- Driven belt pulley on the hollow input shaft of a robot joint's reducer.
- Datum: the shaft's end face; z toward the reducer.
- Shaft: Ø32 outside, bore 19, M3 threads every 60° on Ø25.5. The reducer's body, Ø64, begins at z 7.
- Belt: HTD 3M, 6 mm wide, centred on z 0. The drive needs 40 teeth here. The motor's pulley has flanges that guide the belt.
- Cables may pass through the bore, so it stays open.
- Up to 1.3 N m and 4,200 rpm, reversing.
- It must run true, or belt tension varies with each turn.
- 90 a year.

The belt runs right over the shaft's end, so the pulley is a thin ring round the shaft with a web across its face. A seat of Ø32.03, 4 mm deep, centres it. The 2 mm web takes three M3 screws and has a 19.2 mm hole for cables. A 1.5 mm recess behind the web sinks half of each screw head.

Forty teeth give a pitch diameter of 38.2 mm, which leaves about 1 mm of metal under the grooves at the seat's chamfered mouth, and about 1.3 mm or more elsewhere. That is enough for a belt pull of 1.3 / 0.0191 = 68 N. The rim is 7.5 mm wide for the 6 mm belt and stops 3 mm short of the reducer. It has no flanges, since the motor's pulley guides the belt.

6061 keeps the inertia low. The blank is turned on a stub of bar, and teeth and holes are milled while it is still held there, so that they run true to the seat. Then the stub is turned away.

The part in CadQuery (millimetres):

```python
"""Large pulley."""

import math
import cadquery as cq

CLEAR = {2: 2.4, 2.5: 2.9, 3: 3.4, 4: 4.5, 5: 5.5, 6: 6.6, 8: 9, 10: 11}
SLIP = 0.03
LEAD_IN = 0.5
GEAR_17 = dict(od=84, hub=32, hub_pcd=25.5, hub_m=3, bore=19)
BELT_PITCH = 3
BELT_LAND = 0.38
GROOVE_D, TOOTH_TIP_R, PULLEY_TEETH = 1.9, 0.3, {84: 40, 74: 36, 52: 36}
PULLEY_FRONT, PULLEY_BACK, PULLEY_WEB = 4, 3.5, 2
BOTH = (-1, 1)


def polar(r, angle):
    return (r * math.cos(math.radians(angle)), r * math.sin(math.radians(angle)))


def pitch_radius(teeth):
    return teeth * BELT_PITCH / (2 * math.pi)


def groove_blend(teeth):
    """The radius on which a groove and the round tips beside it have their centres, and the angle between them."""
    r = pitch_radius(teeth) - BELT_LAND - TOOTH_TIP_R
    return r, 2 * math.degrees(math.asin((GROOVE_D / 2 + TOOTH_TIP_R) / (2 * r)))


def toothed(teeth, z=0):
    """The closed outline of the toothed rim, at height z."""
    (r, blend), step = groove_blend(teeth), 360 / teeth
    tip = r + TOOTH_TIP_R
    outline = cq.Workplane("XY", origin=(0, 0, z)).moveTo(*polar(tip, -blend))
    for angle in (k * step for k in range(teeth)):
        middle = cq.Vector(*polar(r, angle))
        flanks = [
            middle + (cq.Vector(*polar(r, angle + s * blend)) - middle).normalized() * (GROOVE_D / 2)
            for s in BOTH
        ]
        outline = (
            outline.radiusArc(flanks[0], -TOOTH_TIP_R)
            .threePointArc(polar(r - GROOVE_D / 2, angle), flanks[1])
            .radiusArc(polar(tip, angle + blend), -TOOTH_TIP_R)
            .radiusArc(polar(tip, angle + step - blend), -tip)
        )
    return outline.close()


g = GEAR_17
seat_r = (g["hub"] + SLIP) / 2
back_r = (g["hub"] + 0.4) / 2
bore_r = (g["bore"] + 0.2) / 2

# The hub's seat with its lead-in, the bore through the web and the recess at the back
bores = (
    cq.Workplane("XZ")
    .polyline([
        (0, PULLEY_FRONT),
        (seat_r + LEAD_IN, PULLEY_FRONT),
        (seat_r, PULLEY_FRONT - LEAD_IN),
        (seat_r, 0),
        (bore_r, 0),
        (bore_r, -PULLEY_WEB),
        (back_r, -PULLEY_WEB),
        (back_r, -PULLEY_BACK),
        (0, -PULLEY_BACK),
    ])
    .close()
    .revolve(360, (0, 0), (0, 1))
)

hub_holes = (
    cq.Workplane("XY", origin=(0, 0, -PULLEY_WEB))
    .polarArray(g["hub_pcd"] / 2, 0, 360, 3)
    .circle(CLEAR[g["hub_m"]] / 2)
    .extrude(PULLEY_WEB)
)

wheel = (
    toothed(PULLEY_TEETH[g["od"]], -PULLEY_BACK)
    .extrude(PULLEY_BACK + PULLEY_FRONT)
    .cut(bores)
    .cut(hub_holes)
)

result = wheel
```
